Opposite its driven shaft, each limb joint needs a plain pivot that carries the second cheek of a nylon yoke. z runs outward along the joint's axis from the middle of the drive; x points away from the yoke's base.

The drive's glass-filled nylon wall lies between z = 9.4 and 10.5 and has a 10.1 mm bore. A circuit board lies behind it at z = 7.3. The pivot must stay in the wall when the yoke is taken off.

The cheek's inner face is at z = 14.6. It has a slot, open toward +x: 7.96 wide on the axis at z = 14.3, closing by 2° a side toward −x, its flanks leaning in by 5° outward. A cap's hub comes down to z = 16.3. A 2 mm thread-forming screw, its tip at z = 11.8, pulls it all together.

Load: 30 N sideways, with the robot on the edge of one foot, swinging by up to 200°. No lubrication later on. 280,000 a year.

A dry pivot in glass-filled nylon calls for a slippery plastic, so this is moulded acetal. The neck is 9.9 mm across in the 10.1 bore. On a wall of 1.1 mm, 30 N gives 30 / (9.9 × 1.1) = 2.8 MPa, which is low for slow swings.

The pivot goes in from inside and is kept by a flange, 11.4 across and 0.8 thick. The flange runs 0.5 clear of the wall and 0.8 clear of the board, so it rubs on neither.

Outside, at z = 14.3, the neck ends in a tongue 2 mm high with the slot's own angles. It is 8 wide on the axis, so each flank is 0.02 tight. The screw draws it into the slot, where the 5° flanks lock, so the cheek has no play on it.

The neck is hollow, 6.7 mm wide, which leaves a wall of 1.6 mm. The head beyond the hollow is still 16.3 − 12.9 = 3.4 mm thick: the moulder must gate into it and hold the pressure until it has set, or the tongue's flanks sink. A boss of 3.8 mm hangs in the hollow down to z = 11.4 and gives the screw its full length of thread.

The model, in CadQuery:

```python
"""Idler."""

import math
import cadquery as cq

DRAFT = 0.6  # on the straight walls of mouldings
HUB_TOP = 14.3
TONGUE_TOP = 16.3
TONGUE_W = 8
WEDGE, TONGUE_TAPER = 5, 2  # degrees of its flanks in section and in plan: both lock themselves
IDLER_D, IDLER_FLANGE, IDLER_FOOT = 9.9, 11.4, 8.1  # its flange keeps the idler in the back case, 0.5 clear of that and 0.8 of the board
PIVOT_SEAT = 17.8
PILOT = 1.6
BOSS_D = 4.4


def tongue_half(x):
    """Half the width of a hub's tongue at its foot: it narrows toward the yoke's base."""
    return TONGUE_W / 2 + x * math.tan(math.radians(TONGUE_TAPER))


def tongue(d):
    """The tongue on a hub of this diameter."""
    tail = d / 2 + 1
    foot = cq.Workplane("XY", origin=(0, 0, HUB_TOP))
    wedge = (
        foot.polyline([
            (d, -tongue_half(d)),
            (d, tongue_half(d)),
            (-tail, tongue_half(-tail)),
            (-tail, -tongue_half(-tail)),
        ])
        .close()
        .extrude(TONGUE_TOP - HUB_TOP, taper=WEDGE)
    )
    return wedge.intersect(foot.circle(d / 2).extrude(TONGUE_TOP - HUB_TOP, taper=3))


def make_idler():
    """It goes into the back case from inside, and turns in its bore."""
    neck = IDLER_FOOT + 0.8
    foot = cq.Workplane("XY", origin=(0, 0, IDLER_FOOT))
    hub = (
        cq.Workplane("XY", origin=(0, 0, neck))
        .circle(IDLER_D / 2)
        .extrude(HUB_TOP - neck, taper=DRAFT)
    )
    hollow = foot.circle((IDLER_D - 3.2) / 2).extrude(HUB_TOP - 1.4 - IDLER_FOOT, taper=2)
    boss = (
        cq.Workplane(cq.Plane(origin=(0, 0, HUB_TOP), xDir=(1, 0, 0), normal=(0, 0, -1)))
        .circle((BOSS_D - 0.6) / 2)
        .extrude(HUB_TOP - (PIVOT_SEAT - 6.4), taper=DRAFT)
    )
    pilot = foot.circle(PILOT / 2).extrude(TONGUE_TOP - IDLER_FOOT)
    return (
        foot.circle(IDLER_FLANGE / 2)
        .extrude(neck - IDLER_FOOT)
        .union(hub)
        .union(tongue(IDLER_D - 0.15))
        .cut(hollow)
        .union(boss)
        .cut(pilot)
    )


result = make_idler()
```
